A robot's waist turns ±165° about a fixed vertical tube that keeps the motor wiring apart from the gear grease; 300 are needed a year. Heights count from the tube's foot, which stands in a 50 H7 bore 16 mm deep in the iron base. From 36 to 120 mm a gear sleeve of 54 mm bore spins round it at up to 900 rpm. Between 121 and 129 mm a 50 x 72 x 8 lip seal in the turning turret runs on it at up to 163°/s, and the turret's deck ends at 136 mm. Each mouth has to hold a plastic guide that leaves a 34 mm way for the wires and needs about 5 mm of wall.

The seal and the base both ask for 50 mm outside, which leaves 2 mm all round inside the spinning sleeve. Two guide walls of 5 mm on a 34 mm way give a 44 mm bore, so the tube's wall is 3 mm.

It is turned from C45, a plain steel that is hard enough for a seal turning this slowly. The foot is 0.07 mm over size for its 16 mm in the base, so it presses in and needs no flange or screws. Over the next 2 mm it falls to plain 50 mm, the size the seal is made for.

At 142 mm long the tube ends 6 mm above the deck, so anything spilt there doesn't run into the wires. Both edges of the foot have 1 mm chamfers, which lead it into its bore and the lower guide into its mouth. For the seal such a chamfer at the top would be too small and too steep: it would start at 48 mm and rise at 45°, where a 50 mm seal wants a start at 46.5 mm and 15 to 30°, so the lip could catch and tear as the turret comes down. The top therefore has an outside taper 1.75 mm deep and 5 mm long (19°), which begins at 137 mm, above the seal's place. The bore's chamfer there is 0.5 mm, enough to lead in the upper guide, and leaves a rim of 0.75 mm.

CAD program (build123d, mm):

```python
"""Waist tube."""

import math
from build123d import *

LEAD = 0.5  # lead-in chamfer of seats and spigots
HERE = Location()


def outline(points):
    """A face through corners (u, v), or (u, v, radius) where the corner is rounded."""
    turns = []
    for k, point in enumerate(points):
        here, before, after = (Vector(*p[:2]) for p in (point, points[k - 1], points[(k + 1) % len(points)]))
        if len(point) > 2 and point[2]:
            a, b = (before - here).normalized(), (after - here).normalized()
            half = math.acos(a.dot(b)) / 2
            run = point[2] / math.tan(half)
            turns.append([here + a * run, here + (a + b).normalized() * point[2] * (1 / math.sin(half) - 1), here + b * run])
        else:
            turns.append([here])
    edges = []
    for turn, following in zip(turns, turns[1:] + turns[:1]):
        if len(turn) > 1:
            edges.append(Edge.make_three_point_arc(*turn))
        if (following[0] - turn[-1]).length > 1e-6:
            edges.append(Edge.make_line(turn[-1], following[0]))
    face = Face(Wire(edges))
    return face if face.normal_at().Z > 0 else outline(points[::-1])


def turned(profile, at=HERE, mode=Mode.ADD):
    """Revolves (radius, height) corners about the work plane's normal."""
    revolve(at * Rot(90, 0, 0) * outline(profile), Axis(at.position, Plane(at).z_dir), mode=mode)


def rim(r, z0, z1, c=LEAD):
    """Profile corners up the outside of a round, chamfered at both ends."""
    return [(r - c, z0), (r, z0 + c), (r, z1 - c), (r - c, z1)]


def throat(r, z1, z0, c=LEAD):
    """Profile corners down a bore, chamfered at both ends."""
    return [(r + c, z1), (r, z1 - c), (r, z0 + c), (r + c, z0)]


WAIST_FACE = 120
TUBE_OD, TUBE_ID, TUBE_FOOT, TUBE_TOP = 50, 44, 104, 246  # cable tube on the waist axis
TIGHT = 0.07  # the tube's foot is this much over its bore; the seal runs on the plain size
SEAL_LEAD = (1.75, 5)  # taper outside the tube's top, which opens the seal's lip: depth, length
WAIST_TUBE = [*rim((TUBE_OD + TIGHT) / 2, 0, 0, 1)[:2], ((TUBE_OD + TIGHT) / 2, WAIST_FACE - TUBE_FOOT), (TUBE_OD / 2, WAIST_FACE - TUBE_FOOT + 2),
              (TUBE_OD / 2, TUBE_TOP - TUBE_FOOT - SEAL_LEAD[1]), (TUBE_OD / 2 - SEAL_LEAD[0], TUBE_TOP - TUBE_FOOT),
              *throat(TUBE_ID / 2, TUBE_TOP - TUBE_FOOT, 0)[:2], *throat(TUBE_ID / 2, TUBE_TOP - TUBE_FOOT, 0, 1)[2:]]

with BuildPart() as tube:
    turned(WAIST_TUBE)

result = tube.part
```
